- Closes the inner side of a robot's hub-motor wheel, turns with it, and carries one of its two bearings.
- Datum: the cover's outer face, on the axle's axis; z into the wheel.
- Hub: rim 138 mm across, starting at z 4, bore 124 mm, six M3 threads on a 131 mm circle.
- Bearing 17 × 35 × 10 mm, from z 4 to z 14; the other one is centred at z 44.5.
- Shaft seal 17 × 25 × 3 mm, at the outer face.
- Encoder ring: bore 46.05 mm, from z 7 to z 14.
- The motor's air gap is only 0.5 mm. Its windings begin at z 8, between radii 40 and 52.
- Wheel load 470 N at z 25, with 235 N sideways at a radius of 82.5 mm.
- Dusty floors. Two per robot, 600 a year.

With an air gap of 0.5 mm, the bearing must run true to the hub. Spigot and bearing seat are therefore turned in one chucking from aluminium 6061-T6. The spigot is 123.94 mm in the 124 mm bore and 3 mm long.

The sideways load tilts the wheel: 235 × 82.5 / 35.5 = 546 N on each bearing. This one also takes 258 N of the weight. Together they press the 35 × 10 mm seat with only 2.3 MPa, so the neighbours set the sizes.

The disc is 4 mm thick at the rim and 7 mm inside the spigot, 1 mm short of the windings. A 46 mm boss does double work: the bearing sits in it, in a 34.99 mm press seat, and the encoder ring is bonded round it. The 25 mm seal bore leaves a 5 mm shoulder behind the bearing. The cover is anodised, with its fits masked.

The part in OpenSCAD (millimetres):

```openscad
// Hub cover.

$fn = 180;
eps = 0.01;

clear_m3 = 3.4;  // ISO 273 clearance hole

hub_d = 138;
hub_bore = 124;
cover_t = 4;
cover_boss_d = 46;
cover_screws_d = 131;
cover_screws = 6;
seal_d = 25;
bearing_6003 = [17, 35, 10];  // ISO 15: bore, outside, width

// Diameter (M7) and width of an outer ring's seat.
seat = bearing_6003[1] - 0.01;
width = bearing_6003[2];

spigot = hub_bore - 0.06;
top = cover_t + width;

// Points on a pitch circle.
module ring(diameter, count, start = 0) {
    for (k = [0 : count - 1])
        rotate([0, 0, start + 360 * k / count])
            translate([diameter / 2, 0, 0])
                children();
}

function toward(from, to, distance) = from + (to - from) / norm(to - from) * distance;

// The section of a round piece, from corners [diameter, z] or [diameter, z, chamfer].
module half_section(corners) {
    n = len(corners);
    spots = [for (c = corners) [c[0] / 2, c[1]]];
    polygon([
        for (k = [0 : n - 1])
            each len(corners[k]) > 2
                ? [for (other = [spots[(k + n - 1) % n], spots[(k + 1) % n]])
                      toward(spots[k], other, corners[k][2])]
                : [spots[k]]
    ]);
}

difference() {
    rotate_extrude()
        half_section([
            [seal_d, 0],
            [hub_d, 0, 0.5],
            [hub_d, cover_t],
            [spigot, cover_t],
            [spigot, cover_t + 3, 0.5],
            [cover_boss_d, cover_t + 3],
            [cover_boss_d, top, 0.5],
            [seat, top, 0.5],
            [seat, cover_t],
            [seal_d, cover_t]
        ]);

    ring(cover_screws_d, cover_screws, 30)
        translate([0, 0, -eps])
            cylinder(d = clear_m3, h = cover_t + 2 * eps);
}
```
